A small air cylinder turns the robot's wrist. Both its ends need closing with the same part, so we need 600 a year. The ends are also the piston's stops, and they set the wrist's 90°.

From the bore's axis and the body's end face: the mouth is 25 mm in diameter and 2.15 mm deep, with an O-ring 22 × 1.5 mm on its floor. Four M3 threads lie on a 22 mm square. The end face reaches 15 mm to the nearer side, and 16 mm up and down. The 20 mm piston must stop 1 mm inside the end face, time after time.

On the axis, one end takes an M5 air fitting with a 4 mm stud, the other an M5 plug 5 mm long. Pressure is 5 bar, in oily, warm air.

Position comes first here, so the cap seats metal to metal on the body and the O-ring only seals. A spigot 1 mm long on the inside is the piston's stop. It leaves 1.15 mm for the 1.5 mm cord, a squeeze of 23%. At 24.9 mm in diameter it enters the 25 mm mouth freely.

I mill the cap from 6061-T6. Spigot, outline and holes are cut in one set-up, so that they agree, then the outside is faced, and the cap is anodised.

The plate is 29 mm square, which stays inside the end face, and 4.5 mm thick. With the spigot that gives 5.5 mm for the M5 thread through the middle, enough for the fitting's stud or the plug. Pressure on the 25 mm mouth pushes with 0.5 × 491 = 245 N, or 61 N for each of four M3 screws.

CAD program (OpenSCAD, mm):

```openscad
// Wrist cap. The origin is on the body; the spigot, which stops the piston, points to -z.

$fn = 96;
eps = 0.01;

CLEAR_3 = 3.4;  // ISO 273, medium

WRIST_TURN = 90;
MODULE = 1;
WRIST_Y = [-42, 33];
PINION_TEETH = 16;
RACK_STROKE = WRIST_TURN * PI / 180 * MODULE * PINION_TEETH / 2;
RACK_ENDS = [RACK_STROKE - 41, 32];
WRIST_CAP = 29;
WRIST_CAP_R = 2;
WRIST_CAP_T = 4.5;
WRIST_CAP_SCREWS = 22;
SPIGOT_L = WRIST_Y[1] - RACK_ENDS[1];
CAP_SEAT_D = 25;
BORE_D = 5;

module panel(side, radius) {
    offset(r = radius)
        square(side - 2 * radius, center = true);
}

module drill(diameter, bottom, top) {
    translate([0, 0, bottom - eps])
        cylinder(d = diameter, h = top - bottom + 2 * eps);
}

difference() {
    union() {
        linear_extrude(WRIST_CAP_T)
            panel(WRIST_CAP, WRIST_CAP_R);
        translate([0, 0, -SPIGOT_L])
            cylinder(d = CAP_SEAT_D - 0.1, h = SPIGOT_L + eps);
    }

    for (x = [-1, 1], y = [-1, 1])
        translate([x * WRIST_CAP_SCREWS / 2, y * WRIST_CAP_SCREWS / 2, 0])
            drill(CLEAR_3, 0, WRIST_CAP_T);

    drill(BORE_D, -SPIGOT_L, WRIST_CAP_T);
}
```
